Design the plate that carries a servo motor on a robot's upper arm and lets its belt be tensioned.

Datum: the motor's axis at mid-travel, on the arm's flat wall; u toward the driven pulley, v 90° anticlockwise seen from outside.
- Motor: behind the plate, 55 mm square, pilot 40 x 2.5, four M4 screws from behind on a 63 circle at -69°, 21°, 111° and 201°. It passes through a 61 mm square opening.
- Tapped M4 holes in the wall: (26, -35), (47, 11), (-33, 14).
- Travel: 2 mm each way along u.
- An M3 tension screw along u, at v = -42 and 3.3 above the wall, pushes toward -u. Its tip is at u = 31.
- The driven side's flange, 40 in radius, is centred at u = 127.5.
- Belt pull: 80 N when the brake bites, plus pretension.
- 300 a year, enclosed.

Everything lies in one plane, so the plate is laser-cut from 4 mm S235, then drilled, tapped and blackened. Four millimetres holds the 2.5 mm motor pilot and gives the M4 motor screws a thread that needs no nuts.

The motor's pilot enters a 40.2 mm hole. Three slots, 4.5 mm wide, fit over the wall's screws and allow 2 mm each way. The one at the tail is open-ended, so the plate can stop about 4 mm behind that screw.

A small ear at the corner gives the tension screw a straight edge to push on, at u = 31. With the screw at v = -42, its key runs past the driven side's 80 mm flange instead of into it. The outline otherwise wraps closely round the motor hole and the three slots. The tension screw only sets the belt; the three clamped M4 screws carry its pull.

The part in FreeCAD (millimetres):

```python
"""J3 motor plate."""

import math
import FreeCAD as App
import Part
from FreeCAD import Vector

MOTOR_PLATE = 4
CLEARANCE = 4.5
PILOT_D = 40
PCD = 63
SCREW = 4
SCREWS = 4
SLIDE = 2  # each motor plate, each way
PLATE_OUTLINE = [(29, -43.5, 2), (33, -40, -2), (49, -19, 5), (48, 12, 6), (-11, 29, 5.5), (-33, 19, 2.5), (-36, 9, 2.5), (-29, -11, 5.5)]  # with an ear for the tension screw
PLATE_SLOTS = [(26, -35), (47, 11), (-33, 14)]
OPEN_SLOT = 2  # the slot in the tail runs out of the plate
MOTOR_TURN = -114  # of the motor on its plate


def polar(r, angle):
    return r * math.cos(math.radians(angle)), r * math.sin(math.radians(angle))


def arcs(chain):
    """Start, middle and end of each arc of an outline."""
    normals = []
    for (u0, v0, r0), (u1, v1, r1) in zip(chain, chain[1:] + chain[:1]):
        normals.append(math.atan2(v1 - v0, u1 - u0) - math.acos((r0 - r1) / math.hypot(u1 - u0, v1 - v0)))
    found = []
    for k, (u, v, r) in enumerate(chain):
        start, end = normals[k - 1], normals[k]
        sweep = (end - start) % math.tau if r > 0 else -((start - end) % math.tau)
        found.append([(u + r * math.cos(start + sweep * t), v + r * math.sin(start + sweep * t)) for t in (0, 0.5, 1)])
    return found


def outline(chain, level=0):
    corners = [[Vector(u, v, level) for u, v in arc] for arc in arcs(chain)]
    edges = []
    for arc, following in zip(corners, corners[1:] + corners[:1]):
        edges += [Part.Arc(*arc).toShape(), Part.makeLine(arc[2], following[0])]
    return Part.Wire(edges)


def prism(chain, start, end):
    return Part.Face(outline(chain, start)).extrude(Vector(0, 0, end - start))


def plate_slots():
    """Each slot's two ends."""
    return [((u - (10 if OPEN_SLOT == k else SLIDE), v), (u + SLIDE, v)) for k, (u, v) in enumerate(PLATE_SLOTS)]


thickness = MOTOR_PLATE
blank = prism(PLATE_OUTLINE, 0, thickness)

cuts = [Part.makeCylinder(PILOT_D / 2 + 0.1, thickness + 2, Vector(0, 0, -1))]
for ends in plate_slots():
    cuts.append(prism([(u, v, CLEARANCE / 2) for u, v in ends], -1, thickness + 1))

# motor screws
for k in range(SCREWS):
    x, y = polar(PCD / 2, 45 + MOTOR_TURN + k * 360 / SCREWS)
    cuts.append(Part.makeCylinder(SCREW / 2, thickness + 2, Vector(x, y, -1)))

plate = blank
for cutter in cuts:
    plate = plate.cut(cutter)

result = plate
Part.show(result)
```
